- At each end of a linear carriage 2 mm balls leave a loaded row, make a half turn and enter a return bore. This piece guides the inside of both turns at one end.
- Datum: the screw's axis on the block's end face. The block is 23 wide, from 7.5 below the axis to 6.5 above.
- Loaded rows at 11.8 either side and return bores of 2.3 at 8 either side, all 3.5 below the axis. Their mouths in the block are coned to 2.6.
- Block: 1.6 locating holes, 2 deep, 9.5 either side, 0.2 below the axis. M2 screws pass 8 either side, 3 above.
- An 8 mm screw turns through the middle.
- A cap covers the piece. It has a half-round pocket of 1.95 radius, 3.5 wide, over each turn, and in it a groove of 2.3 section that guides the outside of the turn.
- Balls must meet no step or flash.
- Needed: 6,000 a year.

The balls roll and slide against this piece in grease, and it carries no payload, so acetal suits it. Moulding makes both turns and their positions in one shot.

It is a plate 1 mm thick with a half spool standing over each pair of ball holes. Each spool has 1.85 radius and is 3.4 wide, so it drops into the cap's pocket with 0.1 to spare round it and 0.05 at each end. A groove of 2.3 section round it carries the ball's centre on a 1.9 radius, half of the 3.8 between row and return bore.

The grooves are open on the outside, so the mould needs no slides. It parts at the flat back, away from the spools but across the rims of the four ball holes, where flash can form.

Two pegs, 1.45 across and 1.5 long, line the ball holes up with the block. Their tips are chamfered to find the 1.6 holes. A 9 mm hole clears the screw.

The pegs have 0.075 of play each way, so a square back rim of a ball hole could stand that far into the way of balls that leave the return bore, and miss the need for no step or flash. Each ball hole therefore has a 60 degree countersink to 2.6 from the back, which gives 0.15 of lead. It is cut after moulding, so that it takes off the flash too.

The cap can shift 0.1 on the spools, so a square front rim of a return hole could stand that far into the way of balls that come out of the turn. On the side away from the spool this rim is moulded with a 60 degree cone to 2.6. That gives 0.15 of lead, and as it opens towards the cap it needs no slide.

The same shift can put the rim of the cap's groove 0.1 into the way of balls that go from the return hole into the turn. The cap's designer is asked for 0.15 of lead there too.

The part in build123d (millimetres):

```python
"""Turn guide.

x runs across the block and y up, with the screw's axis at x = 0, y = 13.5. z points away from the block, whose end face is at z = -1.
"""

from build123d import *

RACE_Y, RACE_Z = 11.8, 10
RETURN_Y, RETURN_D = 8, 2.3
LEAD_IN = 2.6  # 60 degree cones at the mouths of the ball holes
LEAD_IN_DEPTH = LEAD_IN / 2 * 3**0.5  # to the cone's tip
RACES, RETURNS = [(-RACE_Y, RACE_Z), (RACE_Y, RACE_Z)], [(-RETURN_Y, RACE_Z), (RETURN_Y, RACE_Z)]
TURN_R, TURN_Y = (RACE_Y - RETURN_Y) / 2, (RACE_Y + RETURN_Y) / 2
AXIS_Z = 13.5
BLOCK_W = 23
BLOCK_BOTTOM = 6
END_TOP, END_HOLE, END_CORNER = 19.5, 9, 1  # top edge, screw hole and corner radius of the outline
CAP_HOLES = [(-8, 16.5), (8, 16.5)]
GUIDE_T = 1
SPOOL_W = 3.4
PEGS = [(-9.5, 13.3), (9.5, 13.3)]
PEG_D = 1.45
PEG_L = 1.5
CLEAR = {2: 2.4, 2.5: 2.9, 3: 3.4}
UP, DOWN = (Align.CENTER, Align.CENTER, Align.MIN), (Align.CENTER, Align.CENTER, Align.MAX)


def end_outline(hole=END_HOLE, screw_hole=CLEAR[2]):
    with BuildSketch() as outline:
        with Locations((0, (BLOCK_BOTTOM + END_TOP) / 2)):
            RectangleRounded(BLOCK_W, END_TOP - BLOCK_BOTTOM, END_CORNER)
        with Locations((0, AXIS_Z)):
            Circle(hole / 2, mode=Mode.SUBTRACT)
        with Locations(*CAP_HOLES):
            Circle(screw_hole / 2, mode=Mode.SUBTRACT)
    return outline.sketch


TURN_PLACES = [Location((y, RACE_Z, 0), (90, 0, 0)) for y in (-TURN_Y, TURN_Y)]

with BuildPart() as guide:
    with Locations(*TURN_PLACES):  # half spools: the inside of each turn
        Cylinder(TURN_R - 0.05, SPOOL_W)
        Torus(TURN_R, RETURN_D / 2, mode=Mode.SUBTRACT)
    with Locations((0, RACE_Z)):
        Box(BLOCK_W, SPOOL_W, TURN_R, align=UP, mode=Mode.INTERSECT)
    with BuildSketch():
        add(end_outline())
        with Locations(*RACES, *RETURNS):
            Circle(RETURN_D / 2, mode=Mode.SUBTRACT)
    extrude(amount=-GUIDE_T)
    with Locations((0, 0, -GUIDE_T)), Locations(*RACES, *RETURNS):  # cut after moulding, to take off the flash
        Cone(LEAD_IN / 2, 0, LEAD_IN_DEPTH, align=UP, mode=Mode.SUBTRACT)
    with Locations(*[Location((y, z, 0), (0, 0, 90 * y / RETURN_Y)) for y, z in RETURNS]):  # moulded half cones, away from the spools
        Cone(0, LEAD_IN / 2, LEAD_IN_DEPTH, arc_size=180, align=(Align.CENTER, Align.MIN, Align.MAX), mode=Mode.SUBTRACT)
    with Locations((0, 0, -GUIDE_T)), Locations(*PEGS):  # they line the turns up with the block
        Cylinder(PEG_D / 2, PEG_L, align=DOWN)
    chamfer(guide.edges().group_by(Axis.Z)[0], 0.3)

result = guide.part
```
